What it does: seals the joint between a motor's rear housing and its flat cover against dust and splashes (IP64).

- Cover: 49.2 mm square, corners on a 59.2 circle.
- Housing face: 43 mm round opening on the centre, which must stay dry. Three notches in its edge reach 23.3 mm out, at 90, 200 and 340° from the right.
- Four M3 screws pass through, 25 mm from the centre on the diagonals.
- Four open 5 mm counterbores lie 25.2 mm from the centre, 12° off the diagonals. They count as outside, and the seal must shut them off from the opening.
- Inside the opening, nothing wider than 37 mm across reaches the joint.
- Up to 110 °C, with oil mist.
- The cover comes off for service.
- 3,000 a year.

Heat of 110 °C and oil mist rule out ordinary nitrile for long service, so I use FKM sheet. A steel-rule die cuts the whole outline at a stroke and costs little.

The tight place is between the opening and the counterbores: 25.2 - 2.5 - 21.5 = 1.2 mm of land. An O-ring groove would not fit there, but a flat gasket covers it. The bore is 40.8 mm, so the rubber reaches 1.1 mm past the opening's edge and still covers the land if it lies slightly off centre.

The screw holes are 3.1 mm, close on the M3 threads, so the screws place the gasket. It is 0.5 mm thick and pressed by 0.1 mm, a fifth of its thickness.

The part in OpenSCAD (millimetres):

```openscad
// Cover gasket.

$fn = 192;

MOUNT_ANGLES = [for (k = [0:3]) 45 + 90 * k];
GASKET_T = 0.5;
GASKET_BORE_D = 40.8;
GASKET_HOLE_D = 3.1;
COVER = 49.2;
COVER_CORNER_D = 59.2;
COVER_SCREW_R = 25;

// A square whose corners lie on a circle.
module cut_square(width, corner_d) {
    intersection() {
        square(width, center = true);
        circle(d = corner_d);
    }
}

module gasket() {
    linear_extrude(height = GASKET_T)
        difference() {
            cut_square(COVER, COVER_CORNER_D);
            circle(d = GASKET_BORE_D);
            for (a = MOUNT_ANGLES)
                rotate(a)
                    translate([COVER_SCREW_R, 0])
                        circle(d = GASKET_HOLE_D);
        }
}

gasket();
```
